- Bed between a drone's battery and the deck it is strapped to. It damps vibration and stops the pack from sliding.
- Datum: centre of the pack's underside; tail at +Y.
- Pack: 66 × 115 mm, 650 g, soft-skinned, edges rounded to 3 mm.
- Deck below: flat, with one window 48 × 54 mm centred at Y −21.5, and a hatch 44 × 46 mm centred at Y +38.5. The hatch must stay usable with the pack out.
- Strap slots begin 32.5 mm either side of the centre line.
- At the pack's tail a fixed lip stands 9 mm above the deck, its top edge rounded to 1 mm, and must still catch the pack.
- Load: a 3 g landing, 19 N.
- It stays on the deck when packs are changed.
- Make ten a year.

Foam sheet, cut by laser and glued down, gives grip and damping without tooling.

The lip sets the thickness. At 4 mm, the pack's underside sits 5 mm below the lip's top, so the lip still bears on 1 mm of flat end between its own rounding and the pack's. At 5 mm that flat is gone, and any thicker pad would lift the pack onto the lip's rounding.

The pad is 58 × 105 mm, smaller than the pack all round. Its sides stop 3.5 mm short of the strap slots, so the straps don't pinch it.

The hatch's outline is cut out of it. Since the hatch runs past the pad's end, the cut is open toward the tail and leaves two 7 mm legs beside it.

Over the deck's other window the foam simply bridges. About 1,920 mm² remain supported, so a hard landing presses with 19 / 1,920 = 0.01 MPa.

CAD program (CadQuery, mm):

```python
"""Battery pad. It lies on the deck at z = 0; the brief's datum, the pack's underside, is at z = 4."""

import cadquery as cq

WINDOW_R = 8
HATCH = (44, 46)  # over the flight controller
BATTERY = (66, 115, 44)  # 334 cm3 for 650 g of cells
BATTERY_NOSE, PAD_T, PAD = -96, 4, (58, 105)
BATTERY_MID = BATTERY_NOSE + BATTERY[1] / 2

window = (
    cq.Workplane("XY", origin=(0, -BATTERY_MID, 0))
    .box(*HATCH, PAD_T, centered=(True, True, False))
    .edges("|Z")
    .fillet(WINDOW_R)
)

pad = (
    cq.Workplane("XY")
    .box(*PAD, PAD_T, centered=(True, True, False))
    .edges("|Z")
    .fillet(6)
    .cut(window)
)

result = pad
```
